- Outer cover over a motor's encoder; it also carries the encoder cable's receptacle.
- Datum: the axis and the rear shield's outer face.
- Shield: pilot 98 mm across and 2.5 high; a 102 × 2 O-ring in a groove centred on radius 52; four M4 threads on a 120 mm circle at 45°.
- Inside: a steel cup 66 mm across and 26 high, with a 91 mm flange, and a flat loop of leads 38 mm above the face.
- Receptacle: 36 mm square flange, four M3 screws on a 29 mm square, a 22 mm barrel reaching 8 mm in with its pins. It faces the motor's top, 21 mm high on a gasket that sets to 0.8, and must stay below the housing's top at 88 mm.
- IP65, knocks in service. Annual need 12,000.

A sealed cup with a square pad on its side is a die casting, with a slide for the pad's opening. A380 also stands knocks that a thin sheet cover would not.

The wall is about 3 mm, and the cover is 47.5 mm high. That leaves 44.6 mm inside, so the loop of leads clears the roof by 6 mm. The mouth is 98.3 mm across and drops over the pilot. A foot 110 mm across and 3 thick covers the O-ring's groove, and grows four lugs for the M4 screws.

The pad lies 65 mm above the axis. With gasket and receptacle that makes 86.8 mm, just under the housing's top. Its opening is a rounded square of 28.5 mm, which clears the barrel and leaves metal at the corners for the M3 threads, 7.5 mm deep.

CAD program (FreeCAD, mm):

```python
"""Encoder cover."""

import math
import FreeCAD as App
import Part
from FreeCAD import Vector

DRAFT_OUT, DRAFT_IN = 1.6, 3  # die castings
CLEAR = {3: 3.4, 4: 4.5, 5: 5.5, 8: 9}
TAP_DRILL = {3: 2.5, 4: 3.3, 5: 4.2, 6: 5, 8: 6.8, 12: 10.2}
SOCKET_THREAD = (7.5, 9.5)
COVER_PILOT_D = 98
COVER_CIRCLE = 120
COVER_D, COVER_L, COVER_WALL, COVER_R, COVER_FOOT_D, COVER_FOOT_T = 104, 47.5, 2.9, 5, 110, 3
PAD, PAD_Y, PAD_Z, PAD_BORE = 36, 65, 28, 28.5
SIGNAL_SOCKET = dict(flange=36, holes=29, shell=28, high=21, barrel=22)


def tan(degrees):
    return math.tan(math.radians(degrees))


def polar(radius, degrees):
    return radius * math.cos(math.radians(degrees)), radius * math.sin(math.radians(degrees))


def circle_of(diameter, count, start=0):
    return [polar(diameter / 2, start + 360 * k / count) for k in range(count)]


def corners(across, along=None):
    return [(sx * across / 2, sy * (along or across) / 2) for sx in (-1, 1) for sy in (-1, 1)]


COVER_SCREWS = circle_of(COVER_CIRCLE, 4, 45)


def line(a, b):
    return Part.LineSegment(a, b).toShape()


def arc(a, b, c):
    return Part.Arc(a, b, c).toShape()


def tapped_hole(size, thread, drilled, point, direction):
    """A blind tapped hole from the point along the direction. It goes on at the tap drill's size, and ends in its point."""
    core = TAP_DRILL[size] / 2
    hole = Part.makeCylinder(size / 2, thread, point, direction)
    drill = Part.makeCylinder(core, drilled - thread, point + direction * thread, direction)
    tip = Part.makeCone(core, 0, core * tan(31), point + direction * drilled, direction)
    return hole.multiFuse([drill, tip]).removeSplitter()


def fillet_top(shape, height, radius):
    return shape.makeFillet(radius, [e for e in shape.Edges if abs(e.CenterOfMass.z - height) < 0.01])


def cover_room():
    r = COVER_PILOT_D / 2 + 0.15
    height = COVER_L - COVER_WALL
    room = Part.makeCone(r, r - height * tan(1.5), height)
    return fillet_top(room, height, COVER_R - 2.5)


def foot_outline(inset, z):
    """The round foot with its four screw lugs, drawn in by the inset."""
    disc = COVER_FOOT_D / 2 - inset
    lug = 5 - inset
    blend = 3 + inset
    # centre of the 3 mm blend between the disc and the side of a lug
    reach = COVER_FOOT_D / 2 + 3
    cy = 5 + 3
    cx = math.sqrt(reach**2 - cy**2)
    on_disc = (cx * disc / reach, cy * disc / reach)
    mx, my = -cx / reach, -cy / reach - 1
    length = math.hypot(mx, my)
    middle = (cx + blend * mx / length, cy + blend * my / length)
    end = COVER_CIRCLE / 2

    edges = []
    for angle in (45, 135, 225, 315):
        turn = App.Rotation(Vector(0, 0, 1), angle)

        def at(x, y):
            return turn.multVec(Vector(x, y, z))

        edges += [
            arc(at(on_disc[0], -on_disc[1]), at(middle[0], -middle[1]), at(cx, -lug)),
            line(at(cx, -lug), at(end, -lug)),
            arc(at(end, -lug), at(end + lug, 0), at(end, lug)),
            line(at(end, lug), at(cx, lug)),
            arc(at(cx, lug), at(*middle), at(*on_disc)),
            arc(at(*on_disc), at(*polar(disc, 45)), at(on_disc[1], on_disc[0])),
        ]
    return Part.Wire(edges)


def pad_outline(size, radius, y):
    """A rounded square about the pad's axis, at the given y."""
    h = size / 2
    c = h - radius
    m = c + radius * math.sqrt(0.5)

    def at(x, z):
        return Vector(x, y, PAD_Z + z)

    return Part.Wire([
        line(at(-c, -h), at(c, -h)),
        arc(at(c, -h), at(m, -m), at(h, -c)),
        line(at(h, -c), at(h, c)),
        arc(at(h, c), at(m, m), at(c, h)),
        line(at(c, h), at(-c, h)),
        arc(at(-c, h), at(-m, m), at(-h, c)),
        line(at(-h, c), at(-h, -c)),
        arc(at(-h, -c), at(-m, -m), at(-c, -h)),
    ])


def pad_block(size, radius, taper):
    """A rounded square from the pad's face to y = 42, narrowing by the taper."""
    inset = (PAD_Y - 42) * tan(taper)
    return Part.makeLoft(
        [pad_outline(size, radius, PAD_Y), pad_outline(size - 2 * inset, radius - inset, 42)], True, True
    )


def cover_casting():
    cover = Part.makeCone(COVER_D / 2 + 0.3, COVER_D / 2 - 0.9, COVER_L)
    cover = fillet_top(cover, COVER_L, COVER_R)
    foot = Part.makeLoft(
        [foot_outline(0, 0), foot_outline(COVER_FOOT_T * tan(DRAFT_IN), COVER_FOOT_T)], True, True
    )
    cover = cover.fuse(foot).removeSplitter()
    # the root of the wall is the longest edge on top of the foot
    root = max(
        [e for e in cover.Edges if abs(e.CenterOfMass.z - COVER_FOOT_T) < 0.01], key=lambda e: e.Length
    )
    cover = cover.makeFillet(1, [root])
    cover = cover.fuse(pad_block(PAD, 3.5, -DRAFT_OUT)).removeSplitter()
    cover = cover.cut(cover_room())
    cover = cover.cut(pad_block(PAD_BORE, PAD_BORE / 4, 2))
    for x, y in COVER_SCREWS:
        cover = cover.cut(Part.makeCone(CLEAR[4] / 2, CLEAR[4] / 2 + 0.3, COVER_FOOT_T, Vector(x, y, 0)))
    return cover


PAD_TAPS = [Vector(x, PAD_Y, PAD_Z + z) for x, z in corners(SIGNAL_SOCKET["holes"])]

cover = cover_casting()
for p in PAD_TAPS:
    cover = cover.cut(tapped_hole(3, *SOCKET_THREAD, p, Vector(0, -1, 0)))

result = cover.removeSplitter()
Part.show(result)
```
